Four battery sockets stand in a row through a drone's 3 mm deck. Each has a body 14 mm across and a collar 17 mm across and 2 mm thick, which bears against the deck's underside. One part should hold all four up against it.

Datum: the deck's underside, midway along the row. The sockets sit at y = ±25.4 and ±46. M3 screws through the deck are available at y = ±60. Flats on the sockets, 12 to 15 mm down, must stay free for a spanner. A fuse body in the middle of the row begins 10 mm down.

Plugs are pushed in by hand with up to 100 N, one at a time. Each contact carries 119 A in hover and 300 A for seconds, and the row spans 44 V, so nothing may bridge them. One a drone, 300 a year.

Pushing a plug in drives its collar away from the deck, so the holder works as a beam hung from two screws 120 mm apart. It must also insulate. FR4 glass-epoxy plate of flame class V-0 does both.

The bar is 134 × 24 mm and 8 mm thick, which ends 2 mm above the fuse and 4 mm above the spanner flats. Each socket has a 14.3 mm bore with a pocket on top, 18 mm across and 2 mm deep. A 14 mm bore would be no wider than the body, and four sockets in a row wouldn't enter. The extra 0.3 mm lets them in and still leaves a ledge 1.35 mm wide under the collar. The pocket matches the collar's thickness, so the collar has no play until a plug pushes on it. Neighbouring pockets keep 2.6 mm between them.

With 100 N on an inner socket the moment there is 100 × 34.6 × 85.4 / 120 = 2.5 N·m. Beside the bore that gives about 31 MPa, about a tenth of what FR4 bears. A solid bar would sag 100 × 34.6² × 85.4² / (3 × 17000 × 1024 × 120) = 0.14 mm there, and the holes, beside which only a third of the stiffness is left, bring that to about 0.23 mm, by which the collar leaves the deck while the plug goes in.

Acetal plate insulates too and is easier to machine, but it burns, and a hot, worn contact could set it alight beside the lithium packs. It is also only a sixth as stiff, and would sag about 1.4 mm. FR4 goes out by itself once the heat is gone. It doesn't keep a worn contact cool, so that is still the risk to watch. Drilling and profiling from plate suit 300 a year; the glass calls for carbide tools and dust extraction.

The part in build123d (millimetres):

```python
"""Socket holder. Traps the collars of the four battery sockets under the deck."""

from build123d import *

TIP_R = 975
CLEAR = {3: 3.4, 4: 4.5, 5: 5.5}
SIDES = (1, -1)
FUSE_PITCH = 50.8  # of a MEGA bolt-down fuse
POWER_YS = (46, FUSE_PITCH / 2, -FUSE_PITCH / 2, -46)
POWER_D = 14
HOLDER_T = 8  # FR4 glass-epoxy plate, flame class V-0
HOLDER_SCREW_Y = 60
DOWN = (Align.CENTER, Align.CENTER, Align.MAX)
CUT = Mode.SUBTRACT


def holes(places, d, depth=None):
    """Holes along each place's z axis: through, or to a depth below it."""
    with Locations(*places):
        Cylinder(d / 2, depth or 2 * TIP_R, align=DOWN if depth else Align.CENTER, mode=CUT)


with BuildPart() as part:
    with BuildSketch():
        RectangleRounded(POWER_D + 10, 2 * HOLDER_SCREW_Y + 14, 5)
    extrude(amount=-HOLDER_T)
    holes([(0, y) for y in POWER_YS], POWER_D + 0.3)  # lets all four bodies in at once
    holes([(0, y) for y in POWER_YS], POWER_D + 4, 2)
    holes([(0, s * HOLDER_SCREW_Y) for s in SIDES], CLEAR[3])

result = part.part
```
